The robot's electronics ride in a box on its back, closed by a lid from behind. Datum: the waist axis at the torso's base; y rearward, z up, in mm.

The box lies against the chest's flat back at y 55.5. Behind that wall the frame offers screw posts at x ±53, z 74 and 120. The battery, 92 wide, 42 deep and 26 high, stands on a shelf in the torso at z 71 and must come out rearward through the box. Boards to house: 140 x 48, 85 x 56, 60 x 40 and 50 x 26, under 0.2 kg in all. Their cables go into the torso above the battery. Four leg leads, 4.5 thick with plugs already on, leave downward.

When the head leans back it comes down to about z 226 at the chest's back, and stays higher further behind. Orange, indoors, 30 a year.

The boards set the size. The 140 mm board lies below the battery and the other three above it, in a box 164 mm wide and 58 mm deep with 24 mm corners. It starts at z 13. Its top is at z 210 against the chest and rises to 232 at the lid, because a top at 232 all the way forward would meet the leaning head.

It is printed in PLA with the floor on the bed and the open side up, so posts and walls rise straight from it. The floor is 2 mm and the walls 2.1 mm.

Four screws through the floor reach the frame's posts. One window lets the battery out, and another above it, 44 x 20 mm, passes the cables. Each leg lead has a 12 mm hole in the underside with a 5 mm slit to the rim, so it is laid in with its plugs on. Four long posts take the lid, and two short ones beside the battery take its holding bar.

The model, in FreeCAD:

```python
"""Backpack."""

import math

import FreeCAD as App
import Part
from FreeCAD import Vector

X, Y, Z = Vector(1, 0, 0), Vector(0, 1, 0), Vector(0, 0, 1)
SIDES = {"left": 1, "right": -1}
FAR = 250
SKIN, WALL = 2, 3
PLAY = 0.25
CLEAR = 3.4
SMALL_PILOT = 1.9  # for 2.2 mm screws
BOSS = 8
SMALL_BOSS = 5.5
GROMMET_HOLE = 12
LIMB_LEAD_D = 4.5
CHEST_BACK = 55.5
PACK_W, PACK_BOTTOM, PACK_TOP, PACK_RISE, PACK_DEPTH, PACK_CORNER = 164, 13, 210, 22, 58, 24
BOARD_T, POST_H = 1.6, 5
FRAME_SCREW_X = 53
BATTERY, BATTERY_Z, BAR_Z, BAR_SCREW_X = (92, 42, 26), 71, 88, 62
FOAM_GAP = 2
BATTERY_SIDE = BATTERY[0] / 2 + 0.6
PACK_SCREW_Z, CABLE_WINDOW = (74, 120), ((-22, 22), (104, 124))
PACK_FLOOR = CHEST_BACK + SKIN
HUB_BOARD_Z = 45.5
HUB_BOARD_HOLES = (132, 40)
BUS_X = {"hip": 18, "knee": 36}
PORT_Y = 102  # where the leg leads leave the backpack's underside


def block(x, y, z, r=0):
    """A block between three pairs of limits; r rounds its edges along y."""
    solid = Part.makeBox(x[1] - x[0], y[1] - y[0], z[1] - z[0], Vector(x[0], y[0], z[0]))
    if r:
        solid = solid.makeFillet(r, [e for e in solid.Edges if e.BoundBox.YLength > (y[1] - y[0]) / 2])
    return solid


def both(half):
    return -half, half


def boss(places, d, bottom, top):
    """Cylinders at places, each a point and the direction out of the work."""
    return [Part.makeCylinder(d / 2, top - bottom, at + out * bottom, out) for at, out in places]


def screw_seats(places, grip, d=CLEAR):
    """Clearance holes under the heads."""
    return boss(places, d, -grip - 0.2, 0.2)


PACK_SPOTS = [(Vector(x, PACK_FLOOR, z), Y) for x in both(FRAME_SCREW_X) for z in PACK_SCREW_Z]
BAR_FACE = PACK_FLOOR + 7
BAR_SPOTS = [(Vector(x, BAR_FACE + WALL, BAR_Z), Y) for x in both(BAR_SCREW_X)]
LID_FACE = CHEST_BACK + PACK_DEPTH
LID_SPOTS = [(Vector(x, LID_FACE + WALL, z), Y) for x in both(PACK_W / 2 - 7) for z in (72, 132)]
LEG_PORTS = [(Vector(k * BUS_X[lead], PORT_Y, PACK_BOTTOM), Z * -1) for k in SIDES.values() for lead in ("hip", "knee")]
BATTERY_ROOF = BATTERY_Z + BATTERY[2] + FOAM_GAP


def grid(x, y):
    return [(i * x / 2, j * y / 2) for i in (-1, 1) for j in (-1, 1)]


def in_pack(x, z, holes, along=X * -1):
    """The screw places of a board in the pack, whose own x runs along the given direction."""
    at = Vector(x, PACK_FLOOR + POST_H + BOARD_T, z)
    return [(at + along * u + Y.cross(along) * v, Y) for u, v in holes]


MODULES = {
    "Hub board": in_pack(0, HUB_BOARD_Z, grid(*HUB_BOARD_HOLES)),
    "Computer": in_pack(38, 160, [(x - 10, y) for x, y in grid(58, 49)], Z * -1),  # Raspberry Pi hole pattern
    "Motion controller": in_pack(-48, 166, grid(34, 54)[1:3]),
    "Converter": in_pack(-8, 168, grid(44, 20)[1:3], Z),
}
MODULE_SPOTS = [place for places in MODULES.values() for place in places]


def pack_outline(y, inset=0):
    """The backpack's section, which grows taller toward the back."""
    top = PACK_TOP + PACK_RISE * min((y - CHEST_BACK) / PACK_DEPTH, 1)
    r = PACK_CORNER - inset
    side = PACK_W / 2 - inset - r
    low, high = PACK_BOTTOM + inset + r, top - inset - r
    corners = []
    for x, z, start in ((side, high, 0), (-side, high, 90), (-side, low, 180), (side, low, 270)):
        angles = [math.radians(start + turn) for turn in (0, 45, 90)]
        corners.append([Vector(x + r * math.cos(a), y, z + r * math.sin(a)) for a in angles])
    edges = []
    for i, corner in enumerate(corners):
        edges.append(Part.LineSegment(corners[i - 1][2], corner[0]).toShape())
        edges.append(Part.Arc(*corner).toShape())
    return Part.Wire(edges)


pack = Part.makeLoft([pack_outline(CHEST_BACK, 1.5), pack_outline(CHEST_BACK + 1.5), pack_outline(LID_FACE)], True, True)
pack = pack.cut(Part.makeLoft([pack_outline(PACK_FLOOR, SKIN + 0.1), pack_outline(LID_FACE, SKIN + 0.1)], True, True))
groove = Part.Face(pack_outline(CHEST_BACK, 5)).extrude(Y * 0.6)
groove = groove.cut(Part.Face(pack_outline(CHEST_BACK, 6.5)).extrude(Y * 0.6))
pack = pack.cut(groove)

# posts, windows and cable ports
posts = boss(LID_SPOTS, 10.4, -PACK_DEPTH - WALL + 1, -WALL)
posts += boss(BAR_SPOTS, BOSS, -WALL - 8, -WALL)
posts += boss(MODULE_SPOTS, SMALL_BOSS, -BOARD_T - POST_H - 1.5, -BOARD_T)
pack = pack.fuse(posts).removeSplitter()

cuts = boss(MODULE_SPOTS, SMALL_PILOT, -7.3, 0)
cuts += boss(LID_SPOTS + BAR_SPOTS, 4, -WALL - 7, 0)
cuts += screw_seats(PACK_SPOTS, SKIN)
cuts.append(block(both(BATTERY_SIDE), (0, PACK_FLOOR), (BATTERY_Z - 0.4, BATTERY_ROOF)))
cuts.append(block(CABLE_WINDOW[0], (0, PACK_FLOOR), CABLE_WINDOW[1], 5))
cuts += boss(LEG_PORTS, GROMMET_HOLE, -4, 1)
for at, out in LEG_PORTS:  # a slit to the rim lets each lead in with its plugs on
    cuts.append(block([at.x + x for x in both(LIMB_LEAD_D / 2 + PLAY)], (PORT_Y, FAR), (0, PACK_BOTTOM + 4)))
pack = pack.cut(cuts).removeSplitter()

result = pack
Part.show(result)
```
